Rows of 2 mm rollers run in grooves along both sides of a gripper finger, and a stop on each end of the finger must keep them from rolling out; that makes 9,000 stops a year. Measured from the finger's centre line and underside, the end face is 8 mm wide and 8.9 mm high, with M1.6 threads 2.4 mm to either side and 1.6 mm up; the rollers' lines lie 4.1 mm out and 4.0 mm up, and the fixed rails begin 4.2 mm out, each with a 90 degree groove whose flanks would meet 5.5 mm out. The stop travels with the finger and must touch neither the rails nor the floor 0.2 mm below the finger, and it has only the light push of a creeping roller row to bear.

The load is light and the number high, so the stop is a flat plate of 0.5 mm stainless 304, pierced and blanked in a two-station die, then tumbled to take off the burr.

A plate as wide as the finger would end 0.1 mm short of the rollers' centre line. Two vee-shaped ears therefore reach 4.7 mm out, about 0.5 mm into the rails' grooves. Their flanks run parallel to the groove's, nearly 0.3 mm away, so they slide along without touching.

Below the ears the plate narrows to 7.7 mm and stays inside the finger's sides. Its foot is 0.1 mm above the finger's underside, which leaves 0.3 mm to the floor, and it ends at 4.8 mm, just above the ears' tips.

The 1.8 mm screw holes keep at least 0.5 mm of metal to the edge, as much as the sheet is thick. Corners have 0.3 mm radii.

The part in CadQuery (millimetres):

```python
"""Roller stop."""

import math
import cadquery as cq

HOLDER_Z = 30.5
ROLLER_Z = 38.1
CLEAR = {1.6: 1.8, 2: 2.4, 3: 3.4}
HOLDER_FLOOR = 3.4
GUIDE_GAP = 0.2
ROLLER_D = 2
FINGER_W = 8
FINGER_GAP = 0.2  # above the holder's floor
STOP_T, STOP_W, STOP_FOOT, STOP_TOP, EAR_GAP, EAR_TIP, STOP_CORNER = 0.5, 7.7, 0.1, 4.8, 0.4, 0.8, 0.3
STOP_M = 1.6
STOP_Y = 2.4
STOP_Z = 1.6
GUIDE_Z = HOLDER_Z + HOLDER_FLOOR
FINGER_Z = GUIDE_Z + FINGER_GAP
ROLLER_Y = (FINGER_W + GUIDE_GAP) / 2
VEE = ROLLER_D / math.sqrt(2)  # from the rollers' centre line to the apex of a vee


def stop_corners():
    """Outline of a roller stop, whose ears reach into the guides' vees."""
    middle, reach = ROLLER_Z - FINGER_Z, ROLLER_Y + VEE - EAR_GAP
    half = [(STOP_W / 2, STOP_FOOT), (STOP_W / 2, middle - reach + STOP_W / 2), (reach - EAR_TIP / 2, middle - EAR_TIP / 2),
            (reach - EAR_TIP / 2, middle + EAR_TIP / 2), (reach - STOP_TOP + middle, STOP_TOP)]
    return half + [(-x, y) for x, y in half[::-1]]


stop = (
    cq.Workplane("XY")
    .polyline(stop_corners())
    .close()
    .extrude(STOP_T)
    .edges("|Z")
    .fillet(STOP_CORNER)
    .faces(">Z")
    .workplane(origin=(0, 0, 0))
    .pushPoints([(STOP_Y, STOP_Z), (-STOP_Y, STOP_Z)])
    .hole(CLEAR[STOP_M])
)

result = stop
```
